- Job: hold two upright aluminium plates of a robot's frame parallel and in line, so that 6 mm suspension pivots pass through both.
- Datum: the first plate's inner face. The second plate's inner face lies 52.53 mm away.
- The plates are 9.53 and 7.94 mm thick. Each has a reamed 9.00 mm through hole on the post's axis, with a 0.5 mm lead-in on the inner face.
- Nothing may stand out of either plate's far face.
- Room between the plates: 30 mm across, round the axis.
- Load: up to 105 N along the axis when a wheel pushes. Indoor use.
- Two posts serve each pair of plates, and a robot has two pairs: 400 a year.

The post has to set a distance and a line; 105 N is next to nothing for it. I turn it from 12.7 mm bright 6061-T6 bar and leave the bar's outside as it comes, so only the ends are cut.

Each end gets a 9.04 mm spigot, 0.04 mm over the hole, so that it presses in and acts as a dowel without a screw. The shoulders are 52.53 mm apart and set the plates' distance. They are 1.8 mm wide all round, which still leaves 1.3 mm on the plate outside the hole's lead-in.

The spigots are 7 mm long. In the thinner plate that ends 0.94 mm short of the far face, so nothing stands out. A 0.3 mm chamfer starts them in the holes. Both ends are alike, so the post can't be fitted the wrong way round.

The part in FreeCAD (millimetres):

```python
"""Tie post."""

import FreeCAD as App
import Part
from FreeCAD import Vector

OUTER_T = 7.94
INNER_T = 9.53
LONG_PIVOT = 70
SPIGOT_D = 9
SPIGOT_TIGHT = 0.04
TIE_D = 12.7
TIE_SPIGOT = 7
INNER_X = 156  # outer face of the inner bulkhead
OUTER_X = INNER_X - INNER_T + LONG_PIVOT  # outer face of the outer bulkhead: a pivot's shoulder runs through both
BAY = OUTER_X - OUTER_T - INNER_X


def turned(profile):
    """A solid of revolution about z from points (diameter, z)."""
    points = [Vector(d / 2, 0, z) for d, z in profile]
    face = Part.Face(Part.makePolygon(points + points[:1]))
    return face.revolve(Vector(0, 0, 0), Vector(0, 0, 1), 360)


def spigot_profile(depth, shoulder):
    """From the tip of a spigot, so deep in a bulkhead, to the shoulder at z = 0."""
    c, d = 0.3, SPIGOT_D + SPIGOT_TIGHT
    return [(d - 2 * c, -depth), (d, c - depth), (d, 0), (shoulder, 0)]


end = [(0, -TIE_SPIGOT), *spigot_profile(TIE_SPIGOT, TIE_D)]
post = turned(end + [(d, BAY - z) for d, z in end[::-1]])

result = post
Part.show(result)
```
